Floor of a wheeled steam steriliser's cabinet. The vessel's legs stand on it and the castors sit below it. Datum: centre of its upper face, x to the right, y to the rear.

- Cabinet: 1 mm stainless walls, 498 × 498 mm inside, ending 48 mm below the datum. At the front left corner a lap doubles the side wall inward as far as y = -228.
- Castors: M12 stems at (±178, ±178). The 75 mm wheels trail 30 mm, swivel freely and reach up to 28 mm below the datum.
- Vessel legs: M6 screws from below, on both axes, 181.5 mm from the centre.
- Terminal box: M4 screws at (195, 47) and (195, 137).
- Vessel, water and load weigh 70 kg. On an uneven floor two opposite legs may carry it all, 343 N each.
- Damp room, disinfectant.
- 1,500 a year.

Each leg stands midway between two castors 356 mm apart, so the tray works as four edge beams. I fold it from 3 mm 304 sheet with a 45 mm skirt on every side. The skirt alone takes 343 × 356 / 4 = 30.5 N m on a modulus of 3 × 45² / 6 = 1,012 mm³, which is 30 MPa.

The wheels reach higher than the skirt's lower edge. At that height they still swing past its inner face with about 6 mm to spare.

Outside, the tray measures 498 mm, so the front and side skirts lie against the cabinet walls and can be spot welded to them. The corners are notched 25 mm. That lets the brake fold all four sides, and it keeps the skirt 4 mm clear of the lap at the front left.

Laser cutting and folding need no tool of their own at 1,500 a year. The holes are 12.5, 6.6 and 4.5 mm for M12, M6 and M4. The skirt's lower edges are broken 0.3 mm, because hands reach under there.

The part in FreeCAD (millimetres):

```python
"""Base."""

import FreeCAD as App
import Part
from FreeCAD import Vector
from math import cos, radians, sin

CAB = 500
CAB_T = 1
EDGE_BREAK = 0.3  # on the sheets' cut edges that a hand meets
BASE_T = 3
BASE_H = 45
BASE_NOTCH = 25
CLEAR_M6 = 6.6
CASTOR_AT = 178
CASTORS = [(x * CASTOR_AT, y * CASTOR_AT) for x, y in ((1, -1), (1, 1), (-1, 1), (-1, -1))]
RAIL_SCREW = 45
TERMINAL_AT = (195, 92)
BORE_R = 200
SHELL_T = 2.5
SHELL_R = BORE_R + SHELL_T
LEG_T = 4
LEG_BOLT = 25
LEG_ANGLES = (0, 90, 180, 270)
FOOT_R = SHELL_R + LEG_T - LEG_BOLT


def polar(r, angle):
    return Vector(r * cos(radians(angle)), r * sin(radians(angle)), 0)


def rod(x, y, d, low, high):
    return Part.makeCylinder(d / 2, high - low, Vector(x, y, low))


def rounded(w, length, low, high, r):
    """Block along y, with its two long upper edges rounded."""
    block = Part.makeBox(w, length, high - low, Vector(-w / 2, -length / 2, low))
    edges = [e for e in block.Edges
             if abs(e.CenterOfMass.z - high) < 1e-4 and abs(abs(e.CenterOfMass.x) - w / 2) < 1e-4]
    return block.makeFillet(r, edges)


def folded(w, h, t, length):
    """Sheet with two walls hanging down, with an inside radius of one thickness at each bend."""
    return rounded(w, length, -h, 0, 2 * t).cut(rounded(w - 2 * t, length, -h, -t, t))


def tray(w, d, h, t, notch):
    """Its face lies on z = 0 and its four walls hang down; the corners are notched."""
    along_y = folded(w, h, t, d - 2 * notch)
    along_x = folded(d, h, t, w - 2 * notch).rotated(Vector(0, 0, 0), Vector(0, 0, 1), 90)
    return along_y.fuse(along_x).removeSplitter()


BASE_HOLES = [*[(x, y, 12.5) for x, y in CASTORS], *[(*tuple(polar(FOOT_R, a))[:2], CLEAR_M6) for a in LEG_ANGLES],
              *[(TERMINAL_AT[0], TERMINAL_AT[1] + y, 4.5) for y in (-RAIL_SCREW, RAIL_SCREW)]]


def deburred(sheet):
    """The folded sheet with its lower edges broken, inside and outside."""
    low = min(v.Z for v in sheet.Vertexes)
    edges = [e for e in sheet.Edges if abs(e.CenterOfMass.z - low) < 1e-4]
    return sheet.makeChamfer(EDGE_BREAK, edges)


sheet = deburred(tray(CAB - 2 * CAB_T, CAB - 2 * CAB_T, BASE_H, BASE_T, BASE_NOTCH))
depth = 12

result = sheet.cut([rod(x, y, d, -depth / 2, depth / 2) for x, y, d in BASE_HOLES])
Part.show(result)
```
